The turning output of a robot joint needs a flange that ties gear, bearing and next link together at up to 430 N m. From the housing's end face, inward: a bearing ring of 55 mm bore, 15 mm wide, starts at 5.5 mm with eight M5 threads on 65 mm; the gear's cup seats at 21 mm, with eight M8 screws on 40 mm, a 3 mm dowel standing 3.5 mm out at 23 mm radius, and a hollow shaft 25.98 mm across that comes through; a hardened seal sleeve of 135 mm bore starts 0.5 mm outside the face. The next link's collar faces it 6.5 mm outside, with a 136 mm bore 11.7 mm deep, an O-ring to be squeezed to 1.2 mm on its floor, twenty-four radial M4 screws 5.7 mm deep and a 3 mm dowel at 71.3 mm radius; a cable saddle needs an M3 screw at 52 mm radius, and 1,500 are made a year.

The gear screws settle the material. At 430 N m each M8 must hold 430 / (8 × 0.02) = 2.7 kN by friction, which takes 18 kN of clamping at a friction of 0.15. Under a 13 mm head on a 9 mm hole that is 18,000 / 69 = 260 MPa, about the yield of 6061. I use 7075-T6, turned and drilled.

A hub 54.98 mm across centres the bearing and reaches the gear's cup, and its 26 mm bore takes the shaft. An 8.5 mm disc joins the hub to the rim.

Toward the next link, a spigot 135.93 mm across and 10.5 mm long leaves the O-ring its 1.2 mm. Its 8 mm wall is tapped through for the M4 screws, 0.1 mm nearer the face than the collar's holes, so their cones draw the faces together.

The land for the seal sleeve is 135.08 mm, a press fit. The 6 mm rim beside it clears the housing by 0.5 mm.

CAD program (build123d, mm):

```python
"""Large output flange. z runs inward along the joint's axis, and the housing's end face lies at z = -89."""

import math
from dataclasses import dataclass
from types import SimpleNamespace as Sizes
from build123d import *

UPPER_ARM, FOREARM = 610, 586  # axis to axis
SHOULDER_HEIGHT = 143
ELBOW_STEP = 178  # from the upper arm's plane back to the forearm's
ARM_DIP, FOREARM_RISE, WRIST_DIP = 0.7, 28.7, 3  # degrees from level
LARGE = Sizes(
    name="Large", r=77, end=-89, cap_at=76, cap_top=102, port=94.5, port_r=75, seam=-95.5, rim=6, band=11, blend=6,
    cap_wall=2.5, cap_edge=8, panel_r=59, panel_deep=1.5, cap_screw_r=67.5, cap_screw=(4, 10), cap_boss_r=6.3, cap_sink_r=4,
    wall=4.5, mouth_r=73.5, ledge=-66, ledge_t=12, ledge_r=62, lip_at=66, lip_r=63.5, collar_at=78, collar_r=64,  # inside of the housing
    pilot_r=68, pilot_play=0.035, spigot_r=60, seam_screws=24, seam_screw=(4, 14), seam_screws_at=5.6, dowel=(3, 12), dowel_r=71.3,  # under the seam band
    seal_w=4, disc_t=8.5, tube_r=13, bore_r=11, collar_t=8, cup_dowel=16, lead=1,  # output
    roller=Sizes(bore_r=27.5, r=60, w=15, pitch_r=42.5, d=6, holes=8, inner_r=32.5, outer_r=52.5, sink=5.4, grams=(631, 369), kn=29.5),
    gear=Sizes(size=32, ratio=120, r=55, w=14, holes=16, holes_r=50, pitch_r=40.6, cup=24, boss_r=26, boss_t=7, boss_bore_r=13, boss_holes=8, boss_holes_r=20, boss_m=8, web=6, seal_r=21, grams=(445, 178, 242), mean=281, peak=459),
    motor=Sizes(r=57.5, stack=25, ends=6.5, gap_r=43.5, bore_r=36, rim=2.8, slots=24, poles=28, grams=(549, 370, 367), torque=4.3, amps=28, rpm=2400),
    ball=Sizes(bore_r=20, r=26, w=7, grams=(15, 17), wave=2.4, wave_free=3.6, wave_t=0.6, newtons=100),
    tail=Sizes(bore_r=12.5, r=18.5, w=7, grams=(10, 11)),  # steadies the output shaft beside its encoder ring
    brake=Sizes(r=50, h=20, holes_r=44.5, seat_r=19, flat=17.5, screw=(4, 25), grams=(640, 70), torque=5, amps=0.5),
    m=5, carrier_screws=12, carrier_screw=20, gear_screw=40, roller_screw=20, flange_screw=20, cup_screw=40, cam_screw=12,  # thread and screw lengths
    carrier_t=8, body_r=61.5, case_r=61.5, front_t=10, front_lip=3.1, coil_gap=2, gear_sink=6.5, plate_t=10, plate_r=58.5, plate_grip=0.035, plate_screw=(3, 10), ring_seat_r=16.5, disc_r=28,
    pillar=18, board_r=58, board_hole_r=18, lead_r=49.5, motor_d=6, wire_d=2.6, pin_hole=2.7, motor_pitch=5, signal_pitch=2.5,
    power_d=4.5, supply_hole=3.6, harness_bend=17, saddle_r=52, throat=(66, 38),  # harness: a 6 mm2 core, its contact, and its way
    harness=(20, 10, 12, 6), motor_plug=(16, 7, 8, 5), brake_plug=(7, 5.5, 7, 6), encoder_plug=(17, 5.5, 7, 6), bore_plug_x=24, port_plug_x=38)  # sockets: wide, thick, long, and what the plug adds
SMALL = Sizes(
    name="Small", r=48, end=-50, cap_at=46, cap_top=68, port=61, port_r=45.5, seam=-53, rim=2.5, band=8.5, blend=3,
    cap_wall=2, cap_edge=7, panel_r=36, panel_deep=1, cap_screw_r=41.3, cap_screw=(3, 8), cap_boss_r=4.7, cap_sink_r=3.1,
    wall=3.5, mouth_r=45, ledge=-31, ledge_t=8, ledge_r=38, lip_at=39, lip_r=38.5, collar_at=48.5, collar_r=38,  # inside of the housing
    pilot_r=41, pilot_play=0.03, spigot_r=35.5, seam_screws=12, seam_screw=(3, 8), seam_screws_at=4.3, dowel=(2.5, 6), dowel_r=43,  # under the seam band
    seal_w=3, disc_t=4, tube_r=8, bore_r=6.5, collar_t=5, cup_dowel=12, lead=0.5,  # output
    roller=Sizes(bore_r=16, r=38, w=11, pitch_r=26, d=4, holes=6, inner_r=19, outer_r=34, sink=3.3, grams=(190, 107), kn=9.5),
    gear=Sizes(size=20, ratio=100, r=35, w=7.5, holes=12, holes_r=31, pitch_r=25.4, cup=21.5, boss_r=16, boss_t=4, boss_bore_r=8, boss_holes=8, boss_holes_r=12, boss_m=5, web=3.5, seal_r=16, grams=(130, 45, 103), mean=64, peak=107),
    motor=Sizes(r=30, stack=10, ends=4.5, gap_r=21.5, bore_r=16.5, rim=1.8, slots=18, poles=20, grams=(68, 70, 54), torque=0.5, amps=5.5, rpm=4000),
    ball=Sizes(bore_r=15, r=21, w=7, grams=(12, 13), wave=2, wave_free=2.8, wave_t=0.5, newtons=75),
    tail=Sizes(bore_r=7.5, r=10.5, w=4, grams=(1.7, 1.7)),
    brake=Sizes(r=30, h=12, holes_r=26.5, seat_r=14, flat=12.5, screw=(3, 16), grams=(150, 18), torque=0.8, amps=0.3),
    m=3, carrier_screws=6, carrier_screw=16, gear_screw=25, roller_screw=14, flange_screw=12, cup_screw=25, cam_screw=10,  # thread and screw lengths
    carrier_t=8, body_r=37.5, case_r=33.5, front_t=8, front_lip=1.1, coil_gap=3.5, gear_sink=9.5, plate_t=7.5, plate_r=31, plate_grip=0.01, plate_screw=(3, 8), ring_seat_r=12, disc_r=20,
    pillar=8, board_r=35, board_hole_r=10.5, lead_r=26, motor_d=3.5, wire_d=1.6, pin_hole=1.7, motor_pitch=3.5, signal_pitch=1.25,
    power_d=2.2, supply_hole=1.7, harness_bend=9, saddle_r=28.5, throat=(36, 37.5),  # harness: a 1.5 mm2 core, its contact, and its way
    harness=(11, 5.5, 8, 4), motor_plug=(11, 4.5, 6, 3), bore_plug_x=16, port_plug_x=24.5)
FIT = 0.01
BAND_T = 0.5
SPIGOT_H = 5
SQUEEZED = 1.2
SEAL_STEP = 1
SLEEVE_T = 0.5
SLEEVE_GRIP = 0.04
WHEEL_CLEAR = 1
BOARD_T = 1.6
EAR_T = 3
MOTOR_LEAD_AT, ENCODER_LEAD_AT, BRAKE_LEAD_AT, WRIST_FEED_AT = 140, 256, 306, 230  # clear of the cap's bosses at 0, 120 and 240
PLATE_SUNK = 1.5
PLATE_RIM = 1.5
DISC_FLOAT = 0.5
CUP_DOWEL_OUT = 3.5
SMALL.brake_plug, SMALL.encoder_plug, BUTTON_PLUG, TOOL_PLUG = ((2 + SMALL.signal_pitch * ways, 3.2, 4.2, 1.5) for ways in (2, 6, 6, 10))
TIE_OFF = 2.5
SADDLE_H = 6
SADDLE_SCREW = (3, 5)
SIGNAL_D = 1.5
LEAD_BEND = 3
G1_8, G1_4 = 9.73, 13.16  # pipe threads on the gun
PITCH = {3: 0.5, 4: 0.7, 5: 0.8, 6: 1, 8: 1.25, 10: 0.75, 25: 1.5, G1_8: 0.907, G1_4: 1.337}  # M10 and M25 are the sockets' fine threads
CLEAR = {3: 3.4, 4: 4.5, 5: 5.5, 6: 6.6, 8: 9}
POINT = math.tan(math.radians(20))  # cone of a 140 degree drill
for s in (LARGE, SMALL):  # the stack from the output to the board: each station is the lower face of its part
    s.band_r = s.port_r - BAND_T
    s.collar_deep = s.band - 0.5 + SQUEEZED  # the spigot's tip squeezes an O-ring on the collar's floor
    s.seal_at, s.seal_r = s.end + 0.3, s.mouth_r + SEAL_STEP
    s.disc_top = s.end + s.seal_w + 0.5
    s.face = s.disc_top - s.disc_t
    s.roller_at = s.disc_top + s.lead
    s.cup_at = s.roller_at + s.roller.w + 0.5
    s.spline_at = s.cup_at + s.gear.cup
    s.front_at = s.spline_at + s.gear.w
    s.ball_at = s.front_at + s.front_lip
    s.retainer_at, s.retainer_r, s.retainer_screws_r = s.ball_at + s.ball.w, s.ball.r + 8, s.ball.r + 3.5
    s.stack_at = s.front_at + s.front_t + s.coil_gap + s.motor.ends
    s.plate_at = s.stack_at + s.motor.stack + s.motor.ends + 2 * s.lead
    s.brake_at = s.plate_at + s.plate_t
    s.plate_top = s.brake_at + PLATE_SUNK + PLATE_RIM
    s.rear_ball_at = s.brake_at - s.ball.wave - s.ball.w
    s.hub_at, s.hub_top = s.brake_at + 0.15 * s.brake.h, s.brake_at + 0.6 * s.brake.h
    s.flats_at, s.flats_top = s.hub_at - DISC_FLOAT, s.hub_top + DISC_FLOAT
    s.reader_at = s.brake_at + s.brake.h
    s.ring_top = s.reader_at + 4
    s.tail_at = s.ring_top + 2
    s.tube_top = s.tail_at + s.tail.w
    s.board_at = s.reader_at + EAR_T + s.pillar
    s.shaft_at, s.shaft_bore_r = s.ball_at - 3, s.tube_r + 0.5
    s.cam_seat = s.shaft_at - s.gear.web
    s.cam_seal_top = s.cam_seat - 3.5
    s.track_at = s.cup_at + s.gear.boss_t + s.collar_t + WHEEL_CLEAR
    s.cap_in_r = s.r - s.cap_wall + 0.1
    s.seat_r = s.cap_in_r - 0.3
    s.seat_top = s.cap_at + SPIGOT_H
    s.carrier_screws_r = (s.ledge_r + s.mouth_r) / 2 - 0.1
    s.port_frame = Plane((s.port, 0, 0), x_dir=(0, 0, 1), z_dir=(1, 0, 0)).location  # a seam's frame: on the collar's face, z out of it, x toward the dowel
    s.loop_frame = Plane((0, 0, s.face), x_dir=(0, 1, 0), z_dir=(0, 0, -1)).location  # the harness loop's: on the output flange, z out of it, x toward the saddle
    s.saddle_place = s.loop_frame * Location((s.saddle_r, 0, 0), (0, 0, 90))
BASE_TOP = SHOULDER_HEIGHT + LARGE.seam
STUD_SUNK = 8
ARM_LENGTH = UPPER_ARM - 2 * LARGE.port
TUBE_AXIS = -(ELBOW_STEP + LARGE.seam)  # below the bend's collar


@dataclass
class Holes:
    """A pattern of equal holes. Each place lies on the face, with z out of it."""
    name: str
    places: list
    d: float  # for a thread, its major diameter
    depth: float
    kind: str = "drill"  # or "tap", "ream"
    blind: bool = False
    bore: tuple = None  # counterbore: diameter, depth
    sink: float = None  # diameter of a 90 degree countersink
    spare: float = 0  # drilled beyond the depth

    @property
    def core(self):
        return {"drill": self.d, "ream": round(self.d - 0.2, 1), "tap": self.d - PITCH.get(self.d, 0)}[self.kind]

    @property
    def drilled(self):
        return self.depth + (3 * PITCH[self.d] if self.blind and self.kind == "tap" else self.spare)


def polar(r, angle, z=0):
    return Vector(r * math.cos(math.radians(angle)), r * math.sin(math.radians(angle)), z)


def axial(r, count, z, start=0, way=1):
    """Places on a bolt circle, looking up (1) or down (-1)."""
    return [Location(polar(r, start + 360 * k / count, z), (0 if way > 0 else 180, 0, 0)) for k in range(count)]


def radial(r, count, z, start=0):
    """Places round a cylinder, looking outward."""
    return [Plane(polar(r, a, z), x_dir=(0, 0, 1), z_dir=polar(1, a)).location for a in (start + 360 * k / count for k in range(count))]


def within(frame, places):
    return [frame * place for place in places]


def drill(*patterns):
    """Cuts each pattern with the section of its tools: point, core, thread or reamed length, counterbore or countersink."""
    for h in patterns:
        r, lead = h.d / 2, 0.3
        floor = [(h.core / 2, -h.drilled), (h.core / 2, -h.depth)] if h.drilled > h.depth else []
        if h.bore:
            mouth = [(r, -h.bore[1]), (h.bore[0] / 2, -h.bore[1]), (h.bore[0] / 2, lead)]
        else:
            mouth = [(r, r - h.sink / 2), (h.sink / 2 + lead, lead)] if h.sink else [(r, lead)]
        with BuildPart(mode=Mode.PRIVATE) as tool:
            revolve(section([(0, -h.drilled - h.blind * h.core / 2 * POINT), *floor, (r, -h.depth), *mouth, (0, lead)]), Axis.Z)
        with Locations(*h.places):
            add(tool.part, mode=Mode.SUBTRACT)


def chamfered(corners):
    """The points of a closed outline; a corner (r, z, c) is broken by c."""
    points = []
    for before, here, after in zip(corners[-1:] + corners[:-1], corners, corners[1:] + corners[:1]):
        ends = [Vector(here[:2]) + (Vector(other[:2]) - Vector(here[:2])).normalized() * here[2] for other in (before, after)] if len(here) > 2 else [Vector(here)]
        points += [(round(p.X, 4), round(p.Y, 4)) for p in ends]
    return points


def section(corners, rounds=(), plane=Plane.XZ):
    """A half section to revolve; rounds: (number of the corner, radius)."""
    with BuildSketch(plane) as sketch:
        with BuildLine():
            Polyline(*chamfered(corners), close=True)
        make_face()
        for k, radius in rounds:
            fillet(vertices().sort_by_distance(corners[k][:2])[0], radius)
    return sketch.sketch


def turned(corners, *holes):
    with BuildPart() as part:
        revolve(section(corners), Axis.Z)
        drill(*holes)
    return part.part


def seam_places(s, r, deeper=0):
    return radial(r, s.seam_screws, -s.seam_screws_at - deeper, 180 / s.seam_screws)


def spigot_holes(s, frame, blind=True):
    return [Holes("seam threads", within(frame, seam_places(s, s.pilot_r)), s.seam_screw[0], s.pilot_r - s.spigot_r + 0.5, "tap"),
            Holes("seam dowel", [frame * Pos(s.dowel_r, 0, 0) * Rot(180, 0, 0)], s.dowel[0] + 2 * FIT, s.dowel[1] / 2 if blind else s.rim, "ream", blind)]


def output_flange_section(s):
    pilot, land, low, c = s.pilot_r - s.pilot_play, s.pilot_r - SLEEVE_T + SLEEVE_GRIP, s.seam - s.band + 0.5, 0.5
    return [(s.gear.boss_bore_r, s.face, c), (s.spigot_r, s.face), (s.spigot_r, low, c), (pilot, low, c), (pilot, s.seam), (s.r - 0.5, s.seam, 0.3), (s.r - 0.5, s.seam + s.rim, 0.3),
            (land, s.seam + s.rim), (land, s.disc_top, c), (s.roller.pitch_r - s.roller.d * 0.6, s.disc_top), (s.roller.pitch_r - s.roller.d * 0.6, s.roller_at),
            (s.roller.bore_r - FIT, s.roller_at), (s.roller.bore_r - FIT, s.cup_at, 0.3), (s.gear.boss_bore_r, s.cup_at, 0.3)]


def cup_dowel_places(s, z, way=1):
    """One dowel clocks output shaft, flexspline and flange."""
    return axial(s.gear.boss_r - s.dowel[0], 1, z, 0, way)


def output_flange_holes(s):
    """The flexspline's screws stand on the gear's own bolt circle. They pass the torque by friction, and do not bear on their holes."""
    return [Holes("bearing screws", axial(s.roller.inner_r, s.roller.holes, s.face, 0, -1), CLEAR[s.m], s.roller_at - s.face),
            Holes("flexspline screws", axial(s.gear.boss_holes_r, s.gear.boss_holes, s.face, 22.5, -1), CLEAR[s.gear.boss_m], s.cup_at - s.face),
            *spigot_holes(s, Pos(0, 0, s.seam), blind=False), Holes("cup dowel", cup_dowel_places(s, s.cup_at), s.dowel[0] + 2 * FIT, CUP_DOWEL_OUT + 1, "ream", True),
            Holes("saddle thread", [s.saddle_place], SADDLE_SCREW[0], min(SADDLE_SCREW[1], s.disc_t), "tap", s.disc_t > SADDLE_SCREW[1])]


BASE_SEAM = Location((0, 0, BASE_TOP), (0, 0, -90))
ARM_SEAMS = [Location(), Pos(0, 0, ARM_LENGTH) * Rot(180, 0, 0)]
TUBE_FRAME = Plane((0, 0, TUBE_AXIS), x_dir=(0, 0, -1), z_dir=(1, 0, 0)).location  # z along the tube
SIZE = [LARGE] * 3 + [SMALL] * 3
AT, OUT = [None] * 6, [None] * 6
BASE = Pos(0, 0, STUD_SUNK)  # the beam's face
AT[0] = OUT[0] = BASE * BASE_SEAM * Pos(0, 0, -LARGE.seam)
OUT[1] = AT[0] * LARGE.port_frame * Pos(0, 0, -LARGE.seam)
AT[1] = OUT[1] * Rot(0, 0, 90 + ARM_DIP)
ARM = AT[1] * LARGE.port_frame
AT[2] = ARM * ARM_SEAMS[1] * LARGE.port_frame.inverse()
OUT[2] = AT[2] * Rot(0, 0, FOREARM_RISE - ARM_DIP)
BEND = OUT[2] * Pos(0, 0, LARGE.seam)
TUBE = BEND * TUBE_FRAME
WRIST_SEAM = TUBE * Pos(0, 0, FOREARM - SMALL.port) * Rot(180, 0, 0)
AT[3] = WRIST_SEAM * SMALL.port_frame.inverse()
for j, turn in ((3, FOREARM_RISE + WRIST_DIP), (4, 180), (5, 180 + WRIST_DIP)):
    OUT[j] = AT[j] * Rot(0, 0, turn)
    if j < 5:
        AT[j + 1] = OUT[j] * Pos(0, 0, SMALL.seam) * SMALL.port_frame.inverse()
LARGE.at, LARGE.out, SMALL.at, SMALL.out = AT[:3], OUT[:3], AT[3:], OUT[3:]
LARGE.seams = [BASE * BASE_SEAM, AT[0] * LARGE.port_frame, ARM, AT[2] * LARGE.port_frame, BEND]
SMALL.seams = [WRIST_SEAM] + [frame * Pos(0, 0, SMALL.seam) for frame in SMALL.out]


def rising_r(s, d):
    """Where a lead comes up between the board's edge and the housing's lip."""
    return s.lip_r - d / 2 - 0.4


def at_edge(s, size, d, angle, face, side=1):
    """A socket that lies on a board's face, or under it, with its mouth outward and room for its lead to bend."""
    at = polar(rising_r(s, d) - LEAD_BEND * d - sum(size[2:]), angle, face + side * size[1] / 2)
    return Plane(at, x_dir=(0, 0, side), z_dir=polar(1, angle)).location


def upright(s, size, d, angle, face):
    """A socket that stands on the board, so that its plug goes in from above and is gripped over the housing's lip. Its lead arches over to the board's edge."""
    return Location(polar(rising_r(s, d) - 2 * LEAD_BEND * d, angle, face), (0, 0, angle + 180))


def lying(size, x, face):
    """A harness socket on a board's face; the back of its plug looks along x, and lies there."""
    return Plane((x - sum(size[2:]), 0, face + size[1] / 2), x_dir=(0, 0, 1), z_dir=(1, 0, 0)).location


for s, lead_socket in ((LARGE, upright), (SMALL, at_edge)):  # places in a joint's frame
    s.board_top = s.board_at + BOARD_T
    s.harness_places = [lying(s.harness, x, s.board_top) for x in (-s.bore_plug_x, s.port_plug_x)]
    s.tie_places = [Pos(TIE_OFF - s.bore_plug_x, 0, s.board_top)]
    s.roller_place = Pos(0, 0, s.roller_at + s.roller.w) * Rot(180, 0, 0)
    s.cam_seal_places = axial(0, 1, s.cam_seal_top, 0, -1)
    s.bush_places = axial(0, 1, s.face, 0, -1) + axial(0, 1, s.tube_top)
    s.motor_place = lead_socket(s, s.motor_plug, s.wire_d, MOTOR_LEAD_AT, s.board_top)
    s.brake_place = lead_socket(s, s.brake_plug, SIGNAL_D, BRAKE_LEAD_AT, s.board_top)
    s.encoder_place = lead_socket(s, s.encoder_plug, SIGNAL_D, ENCODER_LEAD_AT, s.board_top)
WRIST_FEED_TURN = Rot(0, 0, WRIST_FEED_AT - 180)
LARGE.tie_places += [Pos(LARGE.port_plug_x + TIE_OFF, 0, LARGE.board_top), WRIST_FEED_TURN * LARGE.tie_places[0]]
WIRING = [LARGE] * 2 + [SMALL] * 4  # the harness in each joint's shaft
FEEDS = [frame * WRIST_FEED_TURN if j == 2 else frame for j, frame in enumerate(AT)]  # its plug lies on -x of these
for s in (LARGE, SMALL):  # the ties round each size of harness: joint, what they go round, place
    s.ties = [tie for j in range(6) if WIRING[j] is s for tie in ((j, "board", FEEDS[j] * SIZE[j].tie_places[0]), (j, "saddle", OUT[j] * SIZE[j].saddle_place * Pos(0, 0, SADDLE_H)))]
LARGE.ties += [(j, "board", frame * LARGE.tie_places[1]) for j, frame in enumerate(LARGE.at)]

result = turned(output_flange_section(LARGE), *output_flange_holes(LARGE))
```
